Over the nose of a quadcopter a 0.16 kg action camera sits on a hinge that must shrug off crashes: 12.8 N downward at full throttle and a 50 N sideways knock at the hinge. Taking the spot under the hinge on the top plate as origin (x sideways, y to the tail, mm), M3 screws with 7 mm washers go down at (±14.5, ±7.5) into metal below; the camera's foot has two tongues 3 thick, 6.2 between centres and rounded to 7.5 radius, on an M5 × 20 cross screw with a square nut 8 across and 4 thick. A second camera looks up from below the front edge, so the strip within 8 of the centre line stays free ahead of y -8; production is 1,500 a year.

A rigid hinge would pass the knock on to the camera, so the mount is TPU, injection-moulded with a slide for the hinge's bore.

Three fingers, 3 mm thick with 3.2 mm gaps, take the two tongues. The axis is 10.6 mm up, so a tongue of 7.5 mm radius clears the 2 mm base by 1.1 mm and can swing.

Soft fingers need bracing sideways. One outer finger has a buttress between the screws, and the other is backed by the boss round the nut. The nut drops into a slot from above and cannot turn. Two 0.6 mm nibs snap over it and keep it when the screw is out. A hollow from below cores out the boss.

The base is notched in front for the second camera's view. At 50 N the screws on one side share 50 × 10.6 / 29 = 18 N of pull, which is little, but they clamp through soft material on washers, so they need threadlocker. How far the hinge leans is to be tested.

The model, in CadQuery:

```python
"""Action camera mount. It stands on z = 0, the top of the top plate, with its hinge over the origin; its front is notched for the tilted lens."""

import cadquery as cq

M3_MOULDED = 3.4
CAGE_X = 14.5  # from the centre line to the M3 screws
ACTION_SCREWS = [(CAGE_X, -78.5), (CAGE_X, -63.5)]
ACTION_BASE_T, ACTION_RIM = 2, 3.2
FINGER_T, FINGER_GAP, FINGER_R, HINGE_H = 3, 3.2, 7.5, 10.6  # three-finger action camera hinge, M5
HINGE_Y = sum(y for _, y in ACTION_SCREWS) / 2
HINGE_HALF_W = 1.5 * FINGER_T + FINGER_GAP
M5_CLEAR = 5.5
HINGE_HEAD_D = 9
HEAD_SEAT_T = 0.8
BUTTRESS_W, BUTTRESS_H, BUTTRESS_TOE = 7.4, 5.5, 3.5  # between the screws, from the outer finger to the base's edge; the nut's boss braces the other side
SQUARE_NUT_AF, SQUARE_NUT_T, NUT_PLAY = 8, 4, 0.2  # DIN 557 M5
NIB, NIB_H = 0.6, 1.6  # two nibs snap over the nut, and keep it when the screw is out
NUT_HOLLOW = (3.2, 7, 4.4)  # cores out the boss from below
NUT_SEAT, NUT_BOSS_END, NUT_BOSS_W = 6.3, 11.9, 11.6  # from the middle finger to the face that the nut bears on, and to the boss's end


def whole(half):
    """A half outline with its mirror image across x."""
    return half + [(-x, y) for x, y in reversed(half)]


def pair(x, y):
    return [(x, y), (-x, y)]


ACTION_PLACES = [p for screw in ACTION_SCREWS for p in pair(*screw)]


def nut_hollow():
    return (
        cq.Workplane("XY")
        .box(*NUT_HOLLOW, centered=(True, True, False))
        .translate((-NUT_SEAT - SQUARE_NUT_T / 2, 0, 0))
    )


places = [(x, y - HINGE_Y) for x, y in ACTION_PLACES]
side, end = CAGE_X + ACTION_RIM, places[-1][1] + ACTION_RIM
base = [(HINGE_HALF_W + 1, -FINGER_R), (CAGE_X - ACTION_RIM, -end), (side, -end), (side, end)]
buttress = [(HINGE_HALF_W, 0), (side, 0), (side, BUTTRESS_TOE), (CAGE_X, BUTTRESS_H), (HINGE_HALF_W, BUTTRESS_H)]
half, over = (SQUARE_NUT_AF + NUT_PLAY) / 2, HINGE_H + SQUARE_NUT_AF / 2 + NUT_PLAY
slot = [(half, HINGE_H - SQUARE_NUT_AF / 2), (half, over), (half - NIB, over), (half - NIB, over + NIB), (half, over + NIB_H), (half, 2 * HINGE_H)]

mount = (
    cq.Workplane("XY")
    .polyline(whole(base))
    .close()
    .extrude(ACTION_BASE_T)
    .edges("|Z and (not (<X or >X))")
    .fillet(1)
    .edges("|Z and (<X or >X)")
    .fillet(ACTION_RIM)
    .faces(">Z")
    .workplane(origin=(0, 0, 0))
    .pushPoints(places)
    .hole(M3_MOULDED)
)

for x in (-HINGE_HALF_W, -FINGER_T / 2, HINGE_HALF_W - FINGER_T):
    finger = (
        cq.Workplane("YZ", origin=(x, 0, 0))
        .moveTo(-FINGER_R, ACTION_BASE_T)
        .lineTo(end, ACTION_BASE_T)
        .lineTo(FINGER_R, HINGE_H)
        .threePointArc((0, HINGE_H + FINGER_R), (-FINGER_R, HINGE_H))
        .close()
        .extrude(FINGER_T)
    )
    mount = mount.union(finger)

mount = mount.union(cq.Workplane("XZ").polyline(buttress).close().extrude(BUTTRESS_W / 2, both=True))

# boss round the nut
boss = (
    cq.Workplane("XY")
    .box(NUT_BOSS_END - HINGE_HALF_W + FINGER_T, NUT_BOSS_W, over + NIB_H, centered=(False, True, False))
    .edges("|Z")
    .fillet(1.5)
    .translate((-NUT_BOSS_END, 0, 0))
)
nut_slot = (
    cq.Workplane("YZ", origin=(-NUT_SEAT, 0, 0))
    .polyline(whole(slot))
    .close()
    .extrude(-(SQUARE_NUT_T + NUT_PLAY))
)
mount = mount.union(boss).cut(nut_slot).cut(nut_hollow())

head_seat = cq.Solid.makeCone(
    HINGE_HEAD_D / 2 + HEAD_SEAT_T,
    HINGE_HEAD_D / 2,
    HEAD_SEAT_T,
    pnt=cq.Vector(HINGE_HALF_W, 0, HINGE_H),
    dir=cq.Vector(1, 0, 0),
)
screw_hole = cq.Workplane("YZ", origin=(0, 0, HINGE_H)).circle(M5_CLEAR / 2).extrude(side, both=True)
mount = mount.union(cq.Workplane(obj=head_seat)).cut(screw_hole)

result = mount
```
